- Turns a steering fin's shaft, and also limits its swing. It runs greased in a dry hull.
- Heights are from the hull's axis. +Y points to the driving gear; X lies along the fin's chord when centred.
- Driving gear: 24 teeth, module 0.8, 20°, face from 32 to 38 mm, centres 19.2 ± 0.11 mm. Ratio 1:1.
- Shaft: 8 mm, with a 3 × 16 mm cross pin along X at height 35.
- Ball bearing above: its inner ring is 11.6 mm across, with its face at 40.5. The outer ring must not be touched.
- Fixed stop lug: heights 33 to 38.7, inside radius 9.5 mm, on the -Y side. Its two ends lie 13° below the X axis at 10 mm radius.
- Working swing ±30°; hard stop at ±33°. Torque 2.1 N m.
- The gear enters its mate endwise, unseen, moving toward the hull's axis.
- Quantity: 480 a year.

A swing of 33° each way uses only part of a full gear, and the lug needs the rest of the circle. Ten teeth are kept, reaching 67.5° either side of the driving gear, and the two end teeth strike the lug at ±33°. An arc slot cuts the others down to 8.4 mm radius, 1.1 mm inside the lug.

Peak tooth load is 2.1 / 0.0096 = 219 N. On the 5 mm or so of face that pointed ends leave, that bends the teeth to 219 / (5 × 0.8 × 0.337) = 162 MPa, easy for heat-treated 42CrMo4. The teeth are hobbed on the reamed bore, so they run true to the shaft.

The lower tooth ends are pointed, so the gear finds its mesh blind. An 11.2 mm hub reaches to 0.2 mm from the bearing and can touch only its inner ring. The cross hole is reamed 3 mm; the pin's ends stay inside the 8.4 mm radius.

The part in CadQuery (millimetres):

```python
"""Fin gear, drawn with its first tooth on X; a turn of +22.5 degrees about Z brings it to the brief's axes."""

import math
import cadquery as cq

STOCK_D = 8
FIN_BEARING_Z = 40.5
MODULE, TEETH, BACKLASH, GEAR_Z, GEAR_W = 0.8, 24, 0.04, 32, 6  # the pair bears centres 0.11 closer
GEAR_TIP_R, GEAR_ROOT_R, POINTING = MODULE * (TEETH + 2) / 2, MODULE * (TEETH - 2.5) / 2, 1.25  # the teeth are pointed at the ends that meet first
PITCH_R, TOOTH_ANGLE, GEAR_TOP = MODULE * TEETH / 2, 360 / TEETH, GEAR_Z + GEAR_W
BASE_R = PITCH_R * math.cos(math.radians(20))
SECTOR_TEETH, SECTOR_CUT, GEAR_HUB_R = 10, 4, 5.6  # the fin's gear loses its other teeth to an arc slot of this width
SECTOR_HALF = (SECTOR_TEETH - 1) * TOOTH_ANGLE / 2
SECTOR_TURN = 90 - SECTOR_HALF  # from the chord to the first tooth
PIN_D = 3
PIN_Z = GEAR_Z + GEAR_W / 2


def polar(r, clock):
    return r * math.cos(math.radians(clock)), r * math.sin(math.radians(clock))


FIN_GEAR_OUT = [(GEAR_TIP_R - 0.5, GEAR_Z), (GEAR_TIP_R, GEAR_Z + 0.5), (GEAR_TIP_R, GEAR_TOP), (GEAR_HUB_R, GEAR_TOP), (GEAR_HUB_R, FIN_BEARING_Z - 0.2)]
BORE = [(STOCK_D / 2, FIN_BEARING_Z - 0.2), (STOCK_D / 2, GEAR_Z)]


def half_tooth(r):
    """Half the angle of an involute tooth at this radius."""
    involute = lambda r: math.tan(math.acos(BASE_R / r)) - math.acos(BASE_R / r)
    return math.degrees((math.pi * MODULE / 2 - BACKLASH) / 2 / PITCH_R + involute(PITCH_R) - involute(max(r, BASE_R)))


def gear_outline(z):
    """Involute teeth of 20 degrees, the first on X."""
    foot = half_tooth(GEAR_ROOT_R) + 0.6
    outline = cq.Workplane("XY", origin=(0, 0, z)).moveTo(*polar(GEAR_ROOT_R, -foot))
    for k in range(TEETH):
        middle = k * TOOTH_ANGLE
        rising = [polar(r, middle - half_tooth(r)) for r in (BASE_R, PITCH_R, GEAR_TIP_R)]
        falling = [polar(r, middle + half_tooth(r)) for r in (GEAR_TIP_R, PITCH_R, BASE_R)]
        outline = (
            outline.lineTo(*rising[0])
            .threePointArc(rising[1], rising[2])
            .lineTo(*falling[0])
            .threePointArc(falling[1], falling[2])
            .lineTo(*polar(GEAR_ROOT_R, middle + foot))
            .lineTo(*polar(GEAR_ROOT_R, middle + TOOTH_ANGLE - foot))
        )
    return outline.close()


def tooth_pointing():
    """A V of 90 degrees up from the gear's lower face, along X from the root circle."""
    return (
        cq.Workplane("YZ", origin=(GEAR_ROOT_R, 0, GEAR_Z))
        .polyline([(-POINTING, 0), (POINTING, 0), (0, POINTING)])
        .close()
        .extrude(3 * MODULE)
        .union(cq.Workplane(obj=cq.Solid.makeCone(POINTING, 0, POINTING, cq.Vector(GEAR_ROOT_R, 0, GEAR_Z), cq.Vector(0, 0, 1))))
    )


SECTOR_SLOT = (-TOOTH_ANGLE, SECTOR_HALF + 180 - 360, SECTOR_TEETH * TOOTH_ANGLE - 360)
SLOT_IN, SLOT_OUT = GEAR_TIP_R - SECTOR_CUT / 2, GEAR_TIP_R + SECTOR_CUT / 2

blank = cq.Workplane("XZ").polyline(FIN_GEAR_OUT + BORE).close().revolve(360, (0, 0, 0), (0, 1, 0))

first, middle, last = SECTOR_SLOT
sector_slot = (
    cq.Workplane("XY", origin=(0, 0, GEAR_Z))
    .moveTo(*polar(SLOT_IN, first))
    .threePointArc(polar(SLOT_IN, middle), polar(SLOT_IN, last))
    .tangentArcPoint(polar(SLOT_OUT, last), relative=False)
    .threePointArc(polar(SLOT_OUT, middle), polar(SLOT_OUT, first))
    .tangentArcPoint(polar(SLOT_IN, first), relative=False)
    .close()
    .extrude(GEAR_W)
)

pin_hole = (
    cq.Workplane(cq.Plane(
        origin=(*polar(SLOT_IN + 1, -SECTOR_TURN), PIN_Z),
        xDir=(0, 0, 1),
        normal=(*polar(1, -SECTOR_TURN), 0),
    ))
    .circle(PIN_D / 2)
    .extrude(-(2 * GEAR_TIP_R + 1))
)

part = gear_outline(GEAR_Z).extrude(FIN_BEARING_Z - GEAR_Z).intersect(blank).cut(sector_slot)
pointing = tooth_pointing()
for k in range(SECTOR_TEETH - 1):
    part = part.cut(pointing.rotate((0, 0, 0), (0, 0, 1), (k + 0.5) * TOOTH_ANGLE))

result = part.cut(pin_hole)
```
